The only control on a small fragrance robot is a push button on top of its head. It passes a finger's press down to a switch on the circuit board.

Heights are from the head's centre, on the vertical axis through hole and switch.

- Crown of the head: outside at 19.8, inside at about 17.9, with a 6.4 mm hole. The two halves of the head close round the button from front and rear.
- Switch: round plunger, 2.5 mm across, top at 13.5. It travels 0.3 mm at 2.6 N and returns by itself. Its body is 4.5 mm square, top at 9.5.

A flat palm on the crown shouldn't set it off. A hard finger may push with 30 N. The button must not fall out when the robot is upside down, and tolerances must never hold the switch down. It sees sun and 85 °C; we make 100,000 a year.

The palm decides the top: it lies 0.3 mm below the crown, gently domed. The cap is 6 mm across, with 0.2 mm of play round it.

An 8 mm flange under the crown keeps it captive, as the head closes round it. Between flange and crown are 0.4 mm of room. That is more than the switch's travel, and it lets the button ride up with the plunger when tolerances lift it by up to that much. But lifted by the full 0.4 mm, a top level with the crown would stand 0.4 mm above it, and a flat palm that presses it flush would work the switch, which needs only 0.3 mm. That is why the top lies 0.3 mm below the crown. Lifted by the full 0.4 mm it then stands 0.1 mm above, which leaves 0.2 mm of the stroke for scatter in the switch's travel, often 0.1 mm, and in the crown. A fingertip must then follow the top 0.6 mm into the hole to work the switch, and 1 mm where tolerances lower the button by 0.4 mm; try that on the first samples.

A stem of 4.6 mm reaches down over the plunger with a socket 2.6 mm wide and 3 mm deep, so the switch itself guides the lower end. The stem stops 1 mm above the switch's body, clear of it after the 0.3 mm stroke.

A 1.7 mm core above the socket thins the stem. The plunger then bears on a ring of about 2.6 mm², and 30 N gives 11 MPa, which ABS carries. It is injection moulded and lacquered like the surface round it.

CAD program (CadQuery, mm):

```python
"""Button. z = 0 is the top of the flange."""

import math
import cadquery as cq

PLAY, LEAD_IN = 0.1, 0.3  # the socket has half of PLAY a side round the plunger; LEAD_IN is the chamfer at its mouth
HEAD_H = 39.6
WALL = 1.8
BUTTON_D = 6
BUTTON_PROUD = -0.3  # below the crown, so that a flat palm doesn't work the switch even when tolerances lift the button
BUTTON_FLANGE_D = 8
BUTTON_FLANGE_T = 1
BUTTON_STEM_D, BUTTON_SOCKET, BUTTON_CORE_D = 4.6, 3, 1.7  # the stem sits over the switch's plunger
BUTTON_FLOAT = 0.4
BUTTON_SEAT_Z = HEAD_H / 2 - WALL - 0.15 - BUTTON_FLOAT
BOARD_Z = 5.5
BOARD_T = 1
BOARD_TOP_Z = BOARD_Z + BOARD_T
SWITCH_H = 7
PLUNGER_D = 2.5

cap, top, seat = BUTTON_D / 2, HEAD_H / 2 + BUTTON_PROUD - BUTTON_SEAT_Z, BOARD_TOP_Z + SWITCH_H - BUTTON_SEAT_Z
socket, core, foot = PLUNGER_D / 2 + PLAY / 2, BUTTON_CORE_D / 2, seat - BUTTON_SOCKET
rim = cap - 0.02
dome_r = (rim**2 + 0.1**2) / (2 * 0.1)  # the domed top falls 0.1 from the axis to the rim
dome_mid = (rim / 2, top - dome_r + math.sqrt(dome_r**2 - (rim / 2) ** 2))

button = (
    cq.Workplane("XZ")
    .moveTo(0, -BUTTON_FLANGE_T)
    .lineTo(core - 0.05, -BUTTON_FLANGE_T)
    .lineTo(core, seat)
    .lineTo(socket, seat)
    .lineTo(socket + 0.03, foot + LEAD_IN)
    .lineTo(socket + LEAD_IN, foot)
    .lineTo(BUTTON_STEM_D / 2, foot)
    .lineTo(BUTTON_STEM_D / 2 + 0.1, -BUTTON_FLANGE_T)
    .lineTo(BUTTON_FLANGE_D / 2, -BUTTON_FLANGE_T)
    .lineTo(BUTTON_FLANGE_D / 2, 0)
    .lineTo(cap, 0)
    .lineTo(rim, top - 0.1)
    .threePointArc(dome_mid, (0, top))
    .close()
    .revolve(360, (0, 0), (0, 1))
    .edges("%CIRCLE")
    .filter(lambda e: abs(e.radius() - rim) < 0.001)
    .fillet(0.25)
)

result = button
```
